Between a motor's frame and its terminal box, this seal must keep out dust and hose water to IP55, on a warm machine where gear oil may be spilt. Measured from the joint's centre, the frame offers a flat rim 93 mm square outside and 87 mm square inside with 5 mm inner corners, the box's underside is 95.2 mm square, and both faces are as die-cast and stand 1.25 mm apart when tightened. Four M4 screws at 24 mm to each side and 39.5 mm fore and aft clamp the joint from inside the box, through lugs 11 mm wide that reach in from the box's rim over 8 mm bosses in the frame, while the rest of the opening must stay free for the terminal board and six leads; 2,500 a year.

Die-cast faces aren't flat enough to seal metal to metal, so the joint needs something soft. I use 1.5 mm NBR sheet, which stands up to oil, and cut it with a rule die, a cheap tool for a flat shape at 2,500 a year. In the 1.25 mm gap it is squeezed by 0.25 mm, or 17 %.

The outside is 95 mm square. That reaches 1 mm past the frame's rim on every side, so a slightly shifted gasket still covers it. The opening follows the 87 mm one in the frame and leaves a band 4 mm wide.

Four tongues, 11 mm wide, reach in under the box's lugs. Without them the screws would pull the lugs down into the gap and bend the box's floor. The 4.2 mm holes locate the gasket on the M4 screws. They lie inward of the unbroken band, so water has to cross it before it meets a screw.

CAD program (FreeCAD, mm):

```python
"""Box gasket."""

import math

import FreeCAD as App
import Part
from FreeCAD import Vector

PEDESTAL_W = 93
BOX_WALL = 3
RUBBER_T = 1.5
BOX_SCREWS = (48, 79)


def corners(width, length):
    return [(x * width / 2, y * length / 2) for x in (-1, 1) for y in (-1, 1)]


def holes(places, diameter, depth, z):
    """Holes that go down into a face at height z."""
    return [Part.makeCylinder(diameter / 2, depth, Vector(x, y, z - depth)) for x, y in places]


def rounded_plate(width, radius):
    plate = Part.makeBox(width, width, RUBBER_T, Vector(-width / 2, -width / 2, 0))
    upright = [e for e in plate.Edges if e.BoundBox.ZLength > RUBBER_T / 2]
    return plate.makeFillet(radius, upright)


def pedestal_opening(boss_d=11, bosses=corners(*BOX_SCREWS)):
    opening = rounded_plate(PEDESTAL_W - 2 * BOX_WALL, 5)
    for x, y in bosses:
        # Round towards the middle, straight out through the wall
        r = math.copysign(boss_d / 2, y)
        start, end = Vector(x - r, y, 0), Vector(x + r, y, 0)
        arc = Part.Arc(start, Vector(x, y - r, 0), end).toShape()
        sides = Part.makePolygon([end, Vector(x + r, 1.2 * y, 0), Vector(x - r, 1.2 * y, 0), start])
        boss = Part.Face(Part.Wire([arc] + sides.Edges)).extrude(Vector(0, 0, RUBBER_T))
        opening = opening.cut(boss)
    return opening


width = PEDESTAL_W + 2
opening = pedestal_opening()
screws = corners(*BOX_SCREWS)

gasket = rounded_plate(width, 5.5).cut(opening)
for hole in holes(screws, 4.2, RUBBER_T, RUBBER_T):
    gasket = gasket.cut(hole)

result = gasket.removeSplitter()
Part.show(result)
```
